- Housing in which a 6 kW laser beam, 30 across, turns from downward to sideways.
- Datum: the point where the beam turns; z up, x the way it leaves.
- Above: a flat plate 76 × 76 with M4 screws at x and y = ±31.
- At −x: a plate whose round spigot, 49 across, carries the 45° mirror to the datum. At +x: a plate toward the scanner. Four M5 × 90 screws tie these two together at y = ±31, z = ±24, with 76 between the plates.
- Each plate has two reamed 3 mm holes, diagonally opposite about its centre: above at x, y = (34, 15) and (−34, −15); at −x at y, z = (34, −15) and (−34, 15); at +x at y, z = (34, 15) and (−34, −15). No dust may get in.
- Count on 60 W of stray heat. Cooling water at 2 l/min and 4 bar comes and goes at the +y side, where an M4 thermal switch also sits.
- Two M4 sensor brackets may be fixed to the −y side.
- Yearly: 200.

Three plates must sit square to one another, so I mill a block of 6061, 76 × 76 × 84 mm. A 50 mm bore runs through along x and takes the mirror's spigot with 0.5 mm all round. A 36 mm bore from the top lets the 30 mm beam in.

Every plate gets an O-ring groove and two pressed 3 mm dowels, so a mirror can be changed without new alignment. The tie screws pass through plain holes, 11 mm outside the large bore.

Water runs in a U under that bore: two holes from the +y side, M6 at their mouths, and a cross hole closed by a screw plug. About 6.5 mm of metal separates it from the beam's room. 60 W warms 2 l/min by only 0.4 K. The thermal switch sits in the middle of the same side, and four M4 threads opposite serve the sensors.

The model, in FreeCAD:

```python
"""Mirror cube."""

import math
import FreeCAD as App
import Part
from FreeCAD import Vector

PITCH = {3: 0.5, 4: 0.7, 5: 0.8, 6: 1, 8: 1.25, 10: 1.5, 12: 1.75, 16: 2, 20: 2.5}
CLEAR = {3: 3.4, 4: 4.5, 5: 5.5, 6: 6.6, 8: 9, 10: 11, 12: 13.5, 16: 17.5, 20: 22}
SQUEEZED = 0.76
GROOVE_W = {1.5: 2, 2: 2.6, 3: 3.7}
CORD = 1.5  # of the seals between flat faces


def facing(origin, z, x=None):
    """A place at origin whose z axis points that way."""
    x = Vector(*(x or ((0, 1, 0) if z[1] == 0 else (0, 0, 1) if z[2] == 0 else (1, 0, 0))))
    z = Vector(*z)
    return App.Placement(Vector(*origin), App.Rotation(x, z.cross(x), z, "ZXY"))


def at(x, y, z=0):
    return App.Placement(Vector(x, y, z), App.Rotation())


def grid(xs, ys, z=0):
    return [at(x, y, z) for x in xs for y in ys]


BEAM_D = 36
RING_BORE = 63  # bore of the O-rings along the beam
WATER_M, WATER_X, WATER_Y, WATER_Z = 6, 14, -18, -34  # drilled galleries in the cube
SIDE, HIGH, PLATE, BORE = 76, 84, 11, 50
CORNER, SIDE_Z = 31, 24
DOWEL = (34, 15)
DOWEL_D, DOWEL_L = 3, 8

CUBE_TOP = at(0, 0, HIGH / 2)
CUBE_LEFT = facing((-SIDE / 2, 0, 0), (-1, 0, 0))
CUBE_RIGHT = facing((SIDE / 2, 0, 0), (1, 0, 0))
CUBE_PORTS = [facing((side * WATER_X, SIDE / 2, WATER_Z), (0, 1, 0)) for side in (1, -1)]
CUBE_PLUG = facing((SIDE / 2, WATER_Y, WATER_Z), (1, 0, 0))
CUBE_GALLERY = [(CUBE_PORTS, SIDE / 2 - WATER_Y + 3), ([CUBE_PLUG], SIDE / 2 + WATER_X + 3)]
THERMAL_SWITCH = facing((0, SIDE / 2, 0), (0, 1, 0))
CUBE_FRONT = facing((0, -SIDE / 2, 0), (0, -1, 0), (1, 0, 0))


def cut(shape, tool, places):
    return shape.cut([tool.transformed(p.toMatrix()) for p in places])


def stepped_hole(r, depth, core, floor, point):
    """A blind hole down from z = 0: radius r to depth, then core to floor, then the drill point."""
    proud = 0.5
    mouth = Part.makeCylinder(r, depth + proud, Vector(0, 0, -depth))
    drilled = Part.makeCylinder(core, floor - depth, Vector(0, 0, -floor))
    tip = Part.makeCone(0, core, point * core, Vector(0, 0, -floor - point * core))
    return mouth.multiFuse([drilled, tip])


def tap_drill(m, pitch):
    return round(m - pitch, 1)


def thread_depth(m, length, grip):
    return math.ceil(length - grip + 1.5 * PITCH[m])


def blind_thread(m, depth):
    return stepped_hole(m / 2, depth, tap_drill(m, PITCH[m]) / 2, depth + 2 * PITCH[m], 0.36)


def face_groove(bore_d, cord):
    depth = SQUEEZED * cord
    outer = Part.makeCylinder((bore_d + cord + GROOVE_W[cord]) / 2, depth, Vector(0, 0, -depth))
    inner = Part.makeCylinder((bore_d + cord - GROOVE_W[cord]) / 2, depth + 2, Vector(0, 0, -depth - 1))
    return outer.cut(inner)


def dowel_hole(d, depth):
    return stepped_hole(d / 2, depth + 1, d / 2 - 0.1, depth + 2, 0.36)


SENSOR_HOLES = [CUBE_FRONT * p for p in grid((-28, 28), [0])]  # M4

cube = Part.makeBox(SIDE, SIDE, HIGH, Vector(-SIDE / 2, -SIDE / 2, -HIGH / 2))
cube = cut(cube, Part.makeCylinder(BORE / 2, 100, Vector(0, 0, -50)), [facing((0, 0, 0), (1, 0, 0))])
cube = cube.cut(Part.makeCylinder(BEAM_D / 2, 50))
cube = cut(cube, blind_thread(4, 6), SENSOR_HOLES + [THERMAL_SWITCH])

# tie screws, right through from side to side
tie_hole = Part.makeCylinder(CLEAR[5] / 2, SIDE + 2, Vector(0, 0, -SIDE - 1))
cube = cut(cube, tie_hole, [CUBE_LEFT * p for p in grid((-CORNER, CORNER), (-SIDE_Z, SIDE_Z))])

# top screws
cube = cut(cube, blind_thread(4, thread_depth(4, 20, PLATE)),
           [CUBE_TOP * p for p in grid((-CORNER, CORNER), (-CORNER, CORNER))])

# front screws: they blank two of the threads for a sensor
cube = cut(cube, blind_thread(4, thread_depth(4, 6, 0)), [CUBE_FRONT * p for p in grid([0], (-33, 33))])

# water galleries
for mouths, depth in CUBE_GALLERY:
    core = tap_drill(WATER_M, PITCH[WATER_M]) / 2
    cube = cut(cube, stepped_hole(WATER_M / 2, WATER_M + 1, core, depth, 0.6), mouths)

cube = cut(cube, face_groove(RING_BORE, CORD), [CUBE_TOP, CUBE_LEFT, CUBE_RIGHT])

# dowels, pressed in by half their length
for face in (CUBE_TOP, CUBE_LEFT, CUBE_RIGHT):
    cube = cut(cube, dowel_hole(DOWEL_D, DOWEL_L / 2), [face * at(*DOWEL), face * at(-DOWEL[0], -DOWEL[1])])

result = cube
Part.show(result)
```
